- A cross frame in a drone's fuselage, just ahead of the rear hatch. It ties the equipment box to the skin and holds the hatch's front edge.
- Datum: centre plane and floor. The frame's rear face is 650 mm behind the nose.
- The skin's inside there is nearly an ellipse, about 89 mm to each side, from z 105 to z 275. It narrows aft.
- The box's two walls pass through. Their outer faces are 112 mm apart, and they reach from z 140 to z 205. Between them the avionics deck passes too, at z 186 to 189, with power leads above and below it.
- Cable looms run over the box, up to 45 mm off centre and up to z 219.
- The hatch's tongue, 30 mm wide and 2 mm thick, enters from behind at z 235 to 237.
- Load: avionics of 0.25 kg at 3.8 g, about 10 N.
- 150 needed each year, for dry use.

With only about 10 N to carry, the frame is really a locating piece: it sets the skin's shape, the box and the hatch in relation to each other. Laser-cut plywood, 3 mm thick, does that in one flat part.

I take the outline from the skin's section at the rear face. The fuselage narrows aft, so a square-cut edge made to the smaller face goes in without bevelling.

The opening for the box is 112.2 mm wide and about 65 mm high, so the walls fit with 0.1 mm a side for glue. Between box and skin, about 17 mm of plywood remains at the box's foot and 32 mm where the fuselage is widest. A rounded opening, 96 mm wide, continues up to z 225 for the looms.

The tongue's slot is 30.6 x 4 mm, with its top 0.2 mm over the tongue, so the hatch can tilt in and is then held down. An 8 mm bridge separates the slot from the loom opening. There are two more slots, 50 x 16 mm, above and below.

The model, in build123d:

```python
"""Rear frame. x and z run from the centre plane and the floor. In the finished part y runs aft from its front face, 647 mm behind the nose; HULL, REAR_HATCH and REAR_FRAME_Y count y from the nose."""

from collections import namedtuple
from functools import cache
from math import cos, hypot, radians, sin
from build123d import *

HULL_WALL = 1.3
BOND = 0.1
PLY = 3
PLAY = 0.2  # in laser-cut, routed and printed holes
HULL = [(2, 13, 165, 139, 2), (6, 23.5, 173.5, 131, 2.05), (15, 38, 186.5, 121, 2.1), (35, 55.5, 204.5, 108.5, 2.1),
        (60, 68, 219.5, 99.5, 2.1), (100, 80.5, 237.5, 91.5, 2.1), (150, 90.5, 252.5, 86, 2.1), (220, 99, 266.5, 82.5, 2.1),
        (300, 103.5, 275, 81, 2.1), (380, 105, 279, 81.5, 2.1), (450, 104, 280, 84, 2.1), (520, 101, 279.5, 89, 2.1),
        (600, 95, 277.5, 97, 2.1), (680, 86.5, 275, 108, 2.1), (750, 77, 272.5, 119.5, 2.1), (820, 67, 270, 132.5, 2.1),
        (900, 55.5, 267.5, 148, 2.1), (980, 45.5, 265, 163, 2.05), (1050, 38, 263.5, 176, 2.05), (1150, 30, 261.5, 194, 2),
        (1215, 26.3, 260.4, 205.5, 2), (1242, 25.2, 260.1, 209.3, 2), (1260, 25, 260, 210, 2)]
Hatch = namedtuple("Hatch", "base length knob")
REAR_HATCH = Hatch(Pos(0, 654, 235), 189, 815)
RIM_PLY = 2
TONGUE_WIDTH = 30
BOX_HALF = 53
REAR_FRAME_Y = 647
REAR_BOX = (140, 205)
MID = Align.CENTER
MAX = Align.MAX


def at(place, *point):
    return (place * Pos(*point)).position


def station(y):
    """The section plane at y: sketch axes are x and z, and it looks forward."""
    return Plane.XZ.offset(-y)


def oval(y, half, middle, above, below, full_above, full_below):
    """A superelliptic section across the y axis."""
    points = []
    for k in range(24):
        c, s = cos(radians(225 + 15 * k)), sin(radians(225 + 15 * k))
        high, n = (above, full_above) if s > 0 else (below, full_below)
        r = (abs(c) ** n + abs(s) ** n) ** (-1 / n)
        points.append(Vector(half * r * c, y, middle + high * r * s))
    return Wire([Edge.make_spline(points, periodic=True, parameters=list(range(25)))])


def inset(rows, k, column, wall):
    """How far a wall reaches in along one column of a table whose first column is the length."""
    a, b = rows[max(k - 1, 0)], rows[min(k + 1, len(rows) - 1)]
    return wall * hypot(1, (b[column] - a[column]) / (b[0] - a[0]))


def hull_sections(wall):
    sections = []
    for k, (y, half, top, bottom, n) in enumerate(HULL):
        half, top, bottom = half - inset(HULL, k, 1, wall), top - inset(HULL, k, 2, wall), bottom + inset(HULL, k, 3, wall)
        sections.append(oval(y, half, (top + bottom) / 2, (top - bottom) / 2, (top - bottom) / 2, n, n))
    return sections


@cache
def hull(wall=0):
    """The fuselage's body, or the room inside a wall."""
    return Solid.make_loft(hull_sections(wall))


def hull_section(plane, margin=1.5 * BOND):
    """The room inside the fuselage where a plane cuts it, in that plane's axes."""
    return plane.to_local_coords(hull(HULL_WALL + margin).intersect(plane).faces()[0])


def tongue_slot(hatch, y):
    """Where a hatch's tongue enters the frame whose rear face is at y."""
    top = at(hatch.base, 0, y - hatch.base.position.Y, RIM_PLY).Z + 2 * BOND
    with BuildSketch() as sketch, Locations((0, top)):
        Rectangle(TONGUE_WIDTH + 0.6, 4, align=(MID, MAX))
    return sketch.sketch


low, high = REAR_BOX
with BuildPart() as frame:
    with BuildSketch(Plane.XZ):
        add(hull_section(station(REAR_FRAME_Y + PLY)))
        with Locations((0, (low + high) / 2)):
            Rectangle(2 * (BOX_HALF + PLY + BOND), high - low + PLAY, mode=Mode.SUBTRACT)
        with Locations((0, high)):
            RectangleRounded(96, 40, 10, mode=Mode.SUBTRACT)
        with Locations((0, 123), (0, 255)):
            SlotOverall(50, 16, mode=Mode.SUBTRACT)
        add(tongue_slot(REAR_HATCH, REAR_FRAME_Y + PLY), mode=Mode.SUBTRACT)
    extrude(amount=-PLY)

result = frame.part
```
